The last body of a robot arm links the final wrist joint to the tool flange and shelters a small circuit board. Heights from its wrist end:

- Wrist end: a ring of 82.9 mm enters 12 mm deep. Eight radial M4 hold it, a 4 mm pin clocks it, and a band that grips a 92 mm neck covers the screws.
- Tool end: a flange with a 62 mm spigot, 4 mm long, and six M4 on a 74 mm circle.
- The board, 56 mm across, hangs 10 mm deep from the tool end. Plugs and cables need about 30 mm between it and the wrist's ring.
- On one side, a hood sits on a 95 mm cylinder with two M3, 12 mm either side of the middle, at 35.5 mm height. Its cable plugs need a 13 mm passage between them.
- Peak torque 107 N m.
- 60 a year.

Everything but the holes and the pin's slot is round, so the body is turned from thick 6061-T6 tube in two chuckings. A casting would need a pattern for 60 pieces a year and would still be turned at both ends.

The length adds up from the contents: 12 mm for the wrist's ring, 10 mm for the board, and 33.5 mm for plugs and cables, 55.5 mm in all.

At the wrist end the bore is 83 mm, with a neck of 92 mm for the band. The eight screws share 107 / 0.0415 = 2.6 kN, or 320 N each. Behind the ring the bore narrows to 77 mm, which stops it, and then by a cone to 62 mm.

That leaves a 16.5 mm wall at the tool end. It holds the six M4 threads, at 107 / (6 x 0.037) = 480 N each, and also the hood's two M3 threads. The 13 mm hole runs through the same wall between them.

The part in CadQuery (millimetres):

```python
"""Tool housing."""

import math
import cadquery as cq

PITCH = {3: 0.5, 4: 0.7, 5: 0.8, 6: 1.0, 8: 1.25}
TAP_DRILL = {3: 2.5, 4: 3.3, 5: 4.2, 6: 5.0, 8: 6.8}
CLEARANCE = {3: 3.4, 4: 4.5, 5: 5.5, 6: 6.6, 8: 9.0}
SUNK_HEAD = 2.24  # ISO 10642, times the thread
SUNK_BY = 0.4  # a countersunk head lies this far under a round skin
LEAD_IN = 0.5
BAND_T = 2
FIT = 0.04
CLOCK_PIN = (4, 10)
CLOCK_SLOT = 6

WRIST_D, NECK, BORE = 96, 12, 83
COUPLING_N, COUPLING_M = 8, 4
R, PORT_R, NECK_R = WRIST_D / 2, WRIST_D / 2 - 0.5, WRIST_D / 2 - BAND_T
TOOL_L, TOOL_BORE, TOOL_PCD, TOOL_SCREWS = 55.5, 62, 74, 6
POD_SCREW_Y = 12
POD_SCREW_Z = 35.5
POD_HOLE = 13  # passes the plugs of the socket's and the button's leads


def drill_depth(m, depth):
    return depth + 2.5 * PITCH[m]


# The housing, with the band's neck and the bore for a flange or spigot at its mouth
part = (
    cq.Workplane("XZ")
    .polyline([
        (BORE / 2 + LEAD_IN, 0),
        (NECK_R, 0),
        (NECK_R, NECK),
        (PORT_R, NECK),
        (PORT_R, TOOL_L - 2),
        (PORT_R - 2, TOOL_L),
        (TOOL_BORE / 2 + LEAD_IN, TOOL_L),
        (TOOL_BORE / 2, TOOL_L - LEAD_IN),
        (TOOL_BORE / 2, POD_SCREW_Z - 8),
        (BORE / 2 - 3, POD_SCREW_Z - 16),
        (BORE / 2 - 3, NECK),
        (BORE / 2, NECK),
        (BORE / 2, LEAD_IN),
    ])
    .close()
    .revolve(360, (0, 0), (0, 1))
)

# The radial screws of the coupling, for ISO 10642 heads
hole_r = CLEARANCE[COUPLING_M] / 2
mouth = SUNK_HEAD * COUPLING_M / 2 + SUNK_BY + 0.3
screw = (
    cq.Workplane("XZ", origin=(0, 0, NECK / 2))
    .polyline([
        (BORE / 2 - 1, 0),
        (BORE / 2 - 1, hole_r),
        (NECK_R + 0.3 - (mouth - hole_r), hole_r),
        (NECK_R + 0.3, mouth),
        (NECK_R + 0.3, 0),
    ])
    .close()
    .revolve(360, (0, 0), (1, 0))
)
for k in range(COUPLING_N):
    part = part.cut(screw.rotate((0, 0, 0), (0, 0, 1), 360 / COUPLING_N * (k + 0.5)))

# The dowel's slot
part = part.cut(
    cq.Workplane("XY", origin=(BORE / 2 - 1, 0, -1))
    .box(R - BORE / 2 + 1, CLOCK_PIN[0] + FIT, CLOCK_SLOT + 1, centered=(False, True, False))
)

# The tool's screws
for d, depth in ((4, 8.5), (TAP_DRILL[4], drill_depth(4, 8.5))):
    part = (
        part.faces(">Z")
        .workplane(origin=(0, 0, TOOL_L))
        .polarArray(TOOL_PCD / 2, 30, 360, TOOL_SCREWS)
        .hole(d, depth)
    )

# The pod's screws and cable
pod_x = math.sqrt(PORT_R**2 - POD_SCREW_Y**2)
for d, depth in ((3, 7.5), (TAP_DRILL[3], drill_depth(3, 7.5))):
    part = part.cut(
        cq.Workplane("YZ", origin=(pod_x - depth, 0, POD_SCREW_Z))
        .pushPoints([(-POD_SCREW_Y, 0), (POD_SCREW_Y, 0)])
        .circle(d / 2)
        .extrude(depth + 2)
    )
part = part.cut(
    cq.Workplane("YZ", origin=(PORT_R, 0, POD_SCREW_Z)).circle(POD_HOLE / 2).extrude(-20)
)

result = part
```
